This front closes a vacuum oven's control housing, 480 mm wide and 149 high, whose cover ends 16.5 behind the front face; two gussets at ±228 hold it from behind. In mm from the centreline, right positive, and the bottom edge, it holds M20 valve necks at ±110, 65; a gauge of 62 with a 68 rim at 175, 97; a switch for a cut-out 22.2 wide and 30.2 high at -175, 65; a limiter for 45 x 22.2 at -175, 119; a 10 mm lamp at -85, 119; and a controller board, 14 behind the front face, with M3 screws at 0 and ±49, 53 and ±49, 117, a display of 54 x 22 at 0, 100, 9 mm keys at 0 and ±22, 65, and a covering foil of 126 x 92 centred at 0, 85. It must stop the right valve's 4 mm knob pin, 18 from the axis, after 90° from top to left, against 2 N m; it is wiped by hand, 400 a year.

One sheet serves as control panel, valve mount and valve stop. It is 1.5 mm DC01, laser-cut, folded and powder coated: the laser makes all the odd cut-outs in one pass, without tools.

The four edges are folded back by 16 mm. That stiffens a face full of holes, and ends 0.5 mm in front of the cover, so the housing looks closed. The gussets are welded on behind, which keeps screws off the front.

An arc-shaped slot, 5 mm wide on a radius of 18 mm, guides the knob's pin. Its centre line is 1.6° short at each end, which makes up for the pin's 0.5 mm of play there, so the valve turns exactly 90°. At 2 N m the pin presses with 2 / 0.018 = 111 N, or 111 / (4 × 1.5) = 19 MPa on the slot's end: the bare sheet is enough.

Five threaded standoffs are pressed in for the controller board, and the foil hides their heads. The valve necks get holes of 20.3 mm, the gauge one of 63 mm, which its rim covers.

The model, in CadQuery:

```python
"""Fascia. The middle of its front face is the origin: x points left as seen from the front, y up and z back into the housing.
The heights below count from the bench; the fascia's bottom edge lies at SEAM."""

import math
import cadquery as cq

HEIGHT = 600
WIDTH = 480
SHEET = 1.5
SEAM = 451
HEAD_Z = (SEAM + HEIGHT) / 2
FASCIA_D = 16
KNOB_Z = 516
VALVE_Y, GAUGE_Y, GAUGE_Z = 110, 175, 548
NECK_D = 20
STOP_R = 18
STOP_PIN = 4
STOP_PLAY = 0.5
GAUGE_D = 62
GAUGE_HOLE = GAUGE_D + 1
SWITCH_Y = -175
SWITCH_CUTOUT = (30.2, 22.2)
LAMP_Y = -85
LAMP_Z = 570
LIMITER_CUTOUT = (45, 22.2)
BOARD_Z = 536
BOARD_HOLES = [(-49, -32), (0, -32), (49, -32), (-49, 32), (49, 32)]
DISPLAY_L = 54
DISPLAY_W = 22
DISPLAY_Z = 551
KEY_HOLE = 10
KEY_PITCH = 22
CLINCH = {3: (4.2, 6.3, 1.5), 4: (5.4, 7.9, 2), 5: (6.4, 8.7, 2), 6: (8.7, 11, 4)}  # clinch nuts: hole, body, height
ON = (True, True, False)

NECK_AT = [(s * VALVE_Y, KNOB_Z) for s in (1, -1)]  # vacuum, gas
GAUGE_AT = (GAUGE_Y, GAUGE_Z)
LAMP_AT = (LAMP_Y, LAMP_Z)
KEY_AT = [(i * KEY_PITCH, KNOB_Z) for i in (-1, 0, 1)]
STANDOFF_AT = [(y, BOARD_Z + z) for y, z in BOARD_HOLES]


def channel(length, width, high, t):
    """A sheet on z = 0 with a flange folded up at each end of its length; sizes are outside."""
    inside = (
        cq.Workplane("XY", origin=(0, 0, t))
        .box(length - 2 * t, width, high, centered=ON)
        .edges("|Y and <Z")
        .fillet(t)
    )
    return (
        cq.Workplane("XY")
        .box(length, width, high, centered=ON)
        .edges("|Y and <Z")
        .fillet(2 * t)
        .cut(inside)
    )


def tray(length, width, high, t):
    """A sheet with flanges folded up on all four sides, and a relief at each corner; sizes are outside."""
    # the brake leaves the corners open
    ends = channel(length, width - 4 * t, high, t)
    sides = channel(width, length - 4 * t, high, t).rotate((0, 0, 0), (0, 0, 1), 90)
    # above the bend the end flanges take the full width
    wide = (
        cq.Workplane("XY", origin=(0, 0, 2 * t))
        .pushPoints([(-(length - t) / 2, 0), ((length - t) / 2, 0)])
        .box(t, width, high - 2 * t, centered=ON)
    )
    return ends.union(sides).union(wide)


def stop_point(r, angle):
    """A point about the vacuum valve's axis."""
    a = math.radians(angle)
    return (VALVE_Y + r * math.cos(a), KNOB_Z + r * math.sin(a))


fascia = tray(WIDTH, HEIGHT - SEAM, FASCIA_D, SHEET)

# the back of the fascia's face; its points are given to the right of the centreline, as seen from the front, and up from the bench
back = cq.Workplane(cq.Plane(origin=(0, -HEAD_Z, SHEET), xDir=(-1, 0, 0), normal=(0, 0, -1)))

for seats, d in (
    (NECK_AT, NECK_D + 0.3),
    ([GAUGE_AT], GAUGE_HOLE),
    ([LAMP_AT], 10.2),
    (KEY_AT, KEY_HOLE),
    (STANDOFF_AT, CLINCH[3][0]),
):
    fascia = fascia.cut(back.pushPoints(seats).circle(d / 2).extrude(SHEET))

switch = back.moveTo(SWITCH_Y, KNOB_Z).rect(SWITCH_CUTOUT[1], SWITCH_CUTOUT[0]).extrude(SHEET)
limiter = back.moveTo(SWITCH_Y, LAMP_Z).rect(*LIMITER_CUTOUT).extrude(SHEET)
display = back.moveTo(0, DISPLAY_Z).rect(DISPLAY_L, DISPLAY_W).extrude(SHEET).edges("|Z").fillet(2)

short = math.degrees(STOP_PLAY / STOP_R)
start, end = 90 + short, 180 - short
r_in = STOP_R - STOP_PIN / 2 - STOP_PLAY
r_out = STOP_R + STOP_PIN / 2 + STOP_PLAY
stop = (  # its ends stop the vacuum valve
    back.moveTo(*stop_point(r_out, start))
    .threePointArc(stop_point(r_out, 135), stop_point(r_out, end))
    .tangentArcPoint(stop_point(r_in, end), relative=False)
    .threePointArc(stop_point(r_in, 135), stop_point(r_in, start))
    .tangentArcPoint(stop_point(r_out, start), relative=False)
    .close()
    .extrude(SHEET)
)

result = fascia.cut(switch).cut(limiter).cut(display).cut(stop)
```
